- Closes the battery well in an instrument's side cover, to IP65. Swings 85°.
- Datum: the cover's landing face (X = 0, out positive); Y and Z from the battery's middle, Y toward the hinge.
- Opening: Y −47 to 28, Z −50 to 55.5. A 44 mm round hollow, centred at Y −61.5, Z −7, cuts into its free edge.
- Outside: flush with a barrel about a vertical axis at X −81, Y −9.5; radius 100.5 mm at the bottom, 97.5 at the top.
- Battery: 39 × 70 mm, 0.2 kg, outer face at X 10. Foam 1 mm thick surrounds it on the landing face.
- Hinge: axis at X 0.3, Y 31.2; lugs at Z −24.2 and 32.2; 2 mm pins reach 6.8 mm in.
- Carries a sliding latch at Y −35.5, Z 21: plate 18 mm high, 5 mm stem, 3 mm stroke, spring 3 × 5.8 mm. Its bolt's outer face lies at X 2.3, under the cover's catch: a box that stands up to X 4.5 over Y −43.2 to −22.7, Z 13.5 to 28.5, with a window from Y −40.1 to −24.9, Z 16.2 to 25.8.
- 3,000 a year.

This is a curved shell with a seal, a latch and a hinge, so one moulding carries all three. PC-ABS takes knocks, and the wall is 1.8 mm.

A closed rib, 1.4 mm wide, follows the battery's outline and stops 0.65 mm above the landing face. It squeezes the foam by 35% all round. The door's own edge needs no seal, and keeps a gap to the cover.

Two cross ribs end 0.1 mm from the battery, 18 mm above and below its middle, and keep it in its well.

The latch lies in a recess that is open at the free edge, so a thumb can reach it. A 5.3 mm slot guides the stem over its 3 mm, a pocket beside it holds the spring, and two cheeks keep the bolt square.

The hinge knuckle is 56 mm long, which holds the tall door straight. Its 2.1 mm pin holes are drilled from both ends after moulding, which saves two long, thin cores.

CAD program (FreeCAD, mm):

```python
"""Lower door, drawn in the instrument's axes: z runs up the barrel's axis, and out is -x.

The brief's datum lies at x = -81, y = 9.5, z = 136.
"""

import math
import FreeCAD as App
import Part
from FreeCAD import Vector

DRAFT = 1
FRAME_X = 64.5
FRAME_Y = 38
FRAME_Z = 85
FRAME_TOP = 281
SHOULDER_Z, SHOULDER_Y = 255, 31
SQUEEZED = 0.65
PLUMMET_Z = 129
FLUTE_Y = 52
FLUTE_R = 22
COVER_X = FRAME_X + SQUEEZED
CROWN = ((100.5, 85), (97.3, 196), (90, 282))
COVER_TAPER = 3
DOOR_X, DOOR_GAP, DOOR_SPLIT, DOOR_WALL = 81, 0.3, 191.5, 1.8
HINGE_Y, KNUCKLES = 40.7, (112, 168)
LATCH = (157, 90.5)  # height, floor of the recess
LATCH_Y, LATCH_H, LATCH_STEM, LATCH_TRAVEL, SMALL_SPRING = -26, 18, 7.2, 3, 5.8
BATTERY, BATTERY_Y, BATTERY_Z, BATTERY_X = (38, 39, 70), 9.5, 136, 53

UP = Vector(0, 0, 1)
DOWN = Vector(0, 0, -1)
OUT = Vector(-1, 0, 0)


def shape(x, corners, inset=0.0):
    """A closed outline across X through (y, z, radius), anticlockwise and convex, drawn in by the inset."""
    points = [Vector(x, y, z) for y, z, r in corners]
    stops = []
    for i, (y, z, r) in enumerate(corners):
        before = (points[i] - points[i - 1]).normalize()
        after = (points[(i + 1) % len(points)] - points[i]).normalize()
        n1, n2 = Vector(1, 0, 0).cross(before), Vector(1, 0, 0).cross(after)
        inward = (n1 + n2) * (1 / (1 + n1.dot(n2)))
        if r:
            centre = points[i] + inward * r
            radius = r - inset
            middle = centre - Vector(inward).normalize() * radius
            stops.append((centre - n1 * radius, middle, centre - n2 * radius))
        else:
            stops.append((points[i] + inward * inset,))
    edges = []
    for stop, following in zip(stops, stops[1:] + stops[:1]):
        if len(stop) == 3:
            edges.append(Part.Arc(*stop).toShape())
        edges.append(Part.LineSegment(stop[-1], following[0]).toShape())
    return Part.Wire(edges)


def rect(u0, u1, v0, v1, r=0):
    return [(u0, v0, r), (u1, v0, r), (u1, v1, r), (u0, v1, r)]


def box(w, h, r, at):
    return rect(at[0] - w / 2, at[0] + w / 2, at[1] - h / 2, at[1] + h / 2, r)


def slot(x, a, b, width):
    """A slot's outline across X, between the centres a and b at one height."""
    (ya, z), yb, r = a, b[0], width / 2
    return Part.Wire([
        Part.LineSegment(Vector(x, ya, z - r), Vector(x, yb, z - r)).toShape(),
        Part.Arc(Vector(x, yb, z - r), Vector(x, yb + r, z), Vector(x, yb, z + r)).toShape(),
        Part.LineSegment(Vector(x, yb, z + r), Vector(x, ya, z + r)).toShape(),
        Part.Arc(Vector(x, ya, z + r), Vector(x, ya - r, z), Vector(x, ya, z - r)).toShape(),
    ])


def narrowing(start, end, taper):
    return abs(end - start) * math.tan(math.radians(taper))


def prism(start, end, corners, taper):
    """The outline, extruded along X; it narrows toward the end by the taper."""
    wires = [shape(start, corners), shape(end, corners, narrowing(start, end, taper))]
    return Part.makeLoft(wires, True, True)


def side_outline(inset=0.0):
    """The side cover's outline, seen along x."""
    y, low, top = FRAME_Y - inset, FRAME_Z + 0.7 + inset, FRAME_TOP - 0.5 - inset
    half = [(y, low, max(6 - inset, 4.5)), (y, SHOULDER_Z - inset * 0.13, 70), (SHOULDER_Y - inset * 0.77, top, max(5 - inset, 2.8))]
    return half + [(-u, v, r) for u, v, r in half[::-1]]


def crown(inset=0.0):
    """The outer faces of cover and doors lie on one barrel about the z axis."""
    wires = [Part.Wire(Part.makeCircle(r - inset, Vector(0, 0, z))) for r, z in CROWN]
    return Part.makeLoft(wires, True, False, False, 8).rotated(Vector(0, 0, 0), UP, 90)


def cover_skin(inset=0.0):
    skin = prism(-COVER_X, -103, side_outline(inset), COVER_TAPER).common(crown(inset)).removeSplitter()
    if not inset:
        outer = min(skin.Faces, key=lambda f: f.CenterOfMass.x)
        skin = skin.makeFillet(2.6, outer.OuterWire.Edges)
    r = FLUTE_R + inset
    flute = Part.makeCone(r, r + narrowing(-COVER_X, -103, DRAFT), 103 - COVER_X, Vector(-COVER_X, -FLUTE_Y, PLUMMET_Z), OUT)
    return skin.cut(flute)


def round_battery(gap):
    return box(BATTERY[1] + 2 * gap, BATTERY[2] + 2 * gap, 5 + gap, (BATTERY_Y, BATTERY_Z))


def latch_recess(grow=0.0):
    z = LATCH[0]
    return rect(-45, -17 + grow, z - LATCH_H / 2 - 0.35 - grow, z + LATCH_H / 2 + 0.35 + grow, 1.5 + grow)


def door_room(inset):
    low, high = 80, DOOR_SPLIT - DOOR_GAP / 2
    room = cover_skin(inset).common(prism(-DOOR_X - DOOR_GAP, -103, rect(-45, 45, low + inset, high - inset), 0.6))
    return room.cut(prism(-103, inset - LATCH[1], latch_recess(inset), 0.6)).removeSplitter()


def knuckle():
    x, (low, high), r = -DOOR_X - DOOR_GAP, KNUCKLES, 2.4
    side = r * math.sqrt(0.5)
    a = Vector(x, FRAME_Y - 1.6, low)
    b = Vector(x, HINGE_Y - r, low)
    c = Vector(x - r, HINGE_Y, low)
    d = Vector(x - 2.6, FRAME_Y - 1.6, low)
    outline = Part.Wire([
        Part.LineSegment(a, b).toShape(),
        Part.Arc(b, Vector(x + side, HINGE_Y + side, low), c).toShape(),
        Part.LineSegment(c, d).toShape(),
        Part.LineSegment(d, a).toShape(),
    ])
    return Part.Face(outline).extrude(Vector(0, 0, high - low))


def door_moulding():
    z, floor = LATCH
    door = door_room(0).cut(door_room(DOOR_WALL))

    guide = prism(1 - floor, LATCH_STEM - 0.15 - floor, rect(LATCH_Y - 4, -16.7, z - 4.2, z + 4.2, 1), 0.6)  # guides the latch
    door = door.fuse(guide).removeSplitter()
    for at in (z - 3.55, z + 3.55):  # cheeks keep the bolt square
        cheek = prism(LATCH_STEM - 0.15 - floor, LATCH_STEM + 0.9 - floor, box(10, 1.1, 0, (LATCH_Y + 2.5, at)), 2)
        door = door.fuse(cheek).removeSplitter()

    start, end = LATCH_STEM - floor, -floor
    a, b = (LATCH_Y, z), (LATCH_Y + LATCH_TRAVEL, z)
    stem = Part.makeLoft([slot(start, a, b, 5.3), slot(end, a, b, 5.3 - 2 * narrowing(start, end, 0.6))], True, True)
    door = door.cut(stem)
    spring = prism(start, 2.5 - floor, rect(LATCH_Y, LATCH_Y + 2.5 + SMALL_SPRING, z - 1.7, z + 1.7), 0.6)
    door = door.cut(spring)

    door = door.fuse(knuckle()).removeSplitter()

    for at in (BATTERY_Z - 18, BATTERY_Z + 18):  # ribs hold the battery down
        rib = prism(-100, -BATTERY_X - BATTERY[0] - 0.1, box(24, 1.4, 0, (BATTERY_Y - 4, at)), 0.6)
        door = door.fuse(rib.common(crown(1)))
    # a closed rib seals on the well's gasket
    start = -DOOR_X - SQUEEZED
    seal = prism(start, -100, round_battery(2.7), -0.6).cut(prism(start, -100, round_battery(1.3), 0.6))
    return door.fuse(seal.common(crown(1))).removeSplitter()


door = door_moulding()
for z, along in zip(KNUCKLES, (UP, DOWN)):
    at = Vector(-DOOR_X - DOOR_GAP, HINGE_Y, z)
    door = door.cut(Part.makeCylinder(2.1 / 2, 8.5 + 0.3, at - along * 0.3, along))

result = door.removeSplitter()
Part.show(result)
```
